A small drone's upper and lower halves are joined by one still post. Two rotors turn round it, and the wiring runs inside. Heights are from its middle; angles are about its axis, anticlockwise seen from above.

- Each end enters a 17 mm clamp socket and stops on a lip at ±81.5 mm.
- Two M2.5 clamp bolts cross each end beside the post, 9.3 mm either side of the axis, toward 0 and 180 degrees, at heights of +76.9 and -79.2 mm. Even with a slack clamp, the post must neither slide nor turn.
- Rotor sleeves of 17.5 mm bore spin round it without touching.
- Two 17 mm control balls slide on and are held at ±19 mm by DIN 471 circlips.
- A set screw with a 2 mm dog point locates a frame at +2.2 mm, -120 degrees.
- Servo plugs enter by a 5.5 mm window at height 0, 40 degrees.
- Harness plugs need 13.5 mm of clear bore.
- Bending stiffness: at least 400 N m².
- Outdoor use; 150 a year.

The sockets fix the length at 163 mm, and the sleeves hold the outside to 17 mm. The plugs claim the bore, so stiffness has to come from the material. A 16.97 x 14 mm tube has 2,185 mm⁴. In steel that makes 459 N m²; in aluminium it would be about a third, well short.

I take drawn 42CrMo4 tube, turn the ends, mill and drill it, then grind the outside so that balls and clamps fit closely. Nickel plating keeps off rust.

At each end two flats, 2.5 mm high and 8 mm from the axis, take the clamp bolts. A bolt's inner side is 8.05 mm out, so it lies in the notch and blocks both sliding and turning. The notch leaves 1 mm of wall.

The circlip grooves are 16.2 mm in diameter and 1.1 mm wide. The dog point gets a 2.1 mm hole. The mouths of the bore are chamfered by 0.5 mm, where leads are drawn over the edge.

CAD program (build123d, mm):

```python
"""Mast."""

import math
from typing import NamedTuple
from build123d import *

ROTOR_GAP = 64
PITCH = {2: 0.4, 2.5: 0.45, 3: 0.5, 4: 0.7}
CLIP_SLOT = 1.1
LEAD_IN = 0.3
MAST_D, MAST_BORE, MAST_PLAY, MAST_MOUTH = 17, 14, 0.03, 0.5  # every plug of the harness passes the bore
MOUNT_FACE = 38.5
MAST_SOCKET = 11
PINCH_Z = (6.4, 8.7)
MAST_NOTCH = (8, 2.5)
MAST_END = ROTOR_GAP / 2 + MOUNT_FACE + MAST_SOCKET
SWASH_Z = 13.5
BALL_TOP = 5.5
MAST_GROOVE_D = 16.2
DOG_D = 2
SERVO_TURN = -95  # of the frame about the mast
UP = (Align.CENTER, Align.CENTER, Align.MIN)


class Bore(NamedTuple):
    """A hole from a point on a face: drilled, reamed, tapped through, tapped blind, or flat-bottomed; lead is the chamfer at its mouth."""
    at: tuple
    along: tuple
    d: float
    depth: float
    kind: str = "drill"
    lead: float = 0


def polar(r, angle, *z):
    return (r * math.cos(math.radians(angle)), r * math.sin(math.radians(angle)), *z)


def facing(point, direction):
    """A place whose z points along the direction."""
    return Plane(point, z_dir=direction).location


def cut_bores(bores):
    for b in bores:
        with Locations(facing(b.at, b.along)):
            Cylinder(b.d / 2, b.depth, align=UP, mode=Mode.SUBTRACT)
            if b.kind == "blind tap":
                Cylinder((b.d - PITCH[b.d]) / 2, b.depth + 3 * PITCH[b.d], align=UP, mode=Mode.SUBTRACT)
            if b.lead:
                Cone(b.d / 2 + b.lead, b.d / 2, b.lead, align=UP, mode=Mode.SUBTRACT)


def outline(points, plane=Plane.XZ):
    """A closed sketch; a third number makes the way to that point an arc of that radius."""
    with BuildSketch(plane) as sketch:
        with BuildLine():
            for a, b in zip(points, [*points[1:], points[0]]):
                RadiusArc(a[:2], b[:2], b[2]) if len(b) > 2 else Line(a[:2], b[:2])
        make_face()
    return sketch.sketch


def band(r0, r1, z0, z1):
    return [(r0, z0), (r1, z0), (r1, z1), (r0, z1)]


MAST_R = (MAST_D - MAST_PLAY) / 2
MAST_HALF = [(MAST_R, MAST_END - LEAD_IN), (MAST_R - LEAD_IN, MAST_END), (MAST_BORE / 2 + MAST_MOUTH, MAST_END), (MAST_BORE / 2, MAST_END - MAST_MOUTH)]
MAST_PROFILE = [*MAST_HALF, *[(r, -z) for r, z in MAST_HALF[::-1]]]
MAST_CLIP_Z = SWASH_Z + BALL_TOP
MAST_NOTCH_Z = [side * (MAST_END - MAST_SOCKET + z) for side, z in zip((1, -1), PINCH_Z)]
SERVO_WIRE_D, SERVO_WIRE_ANGLE, DOG_ANGLE, DOG_Z = 5.5, 135, -25, 2.2  # the window passes a servo's plug
MAST_BORES = [Bore(polar(MAST_D / 2, SERVO_WIRE_ANGLE + SERVO_TURN, 0), polar(-1, SERVO_WIRE_ANGLE + SERVO_TURN, 0), SERVO_WIRE_D, 3),
              Bore(polar(MAST_D / 2, DOG_ANGLE + SERVO_TURN, DOG_Z), polar(-1, DOG_ANGLE + SERVO_TURN, 0), DOG_D + 0.1, 2)]

with BuildPart() as mast:
    revolve(outline(MAST_PROFILE), Axis.Z)
    for side, notch_z in zip((1, -1), MAST_NOTCH_Z):
        revolve(outline(band(MAST_GROOVE_D / 2, MAST_D, side * MAST_CLIP_Z, side * (MAST_CLIP_Z + CLIP_SLOT))), Axis.Z, mode=Mode.SUBTRACT)
        with Locations((0, 0, notch_z)), PolarLocations(MAST_NOTCH[0] + MAST_D / 2, 2):
            Box(MAST_D, MAST_D, MAST_NOTCH[1], mode=Mode.SUBTRACT)
    cut_bores(MAST_BORES)

result = mast.part
```
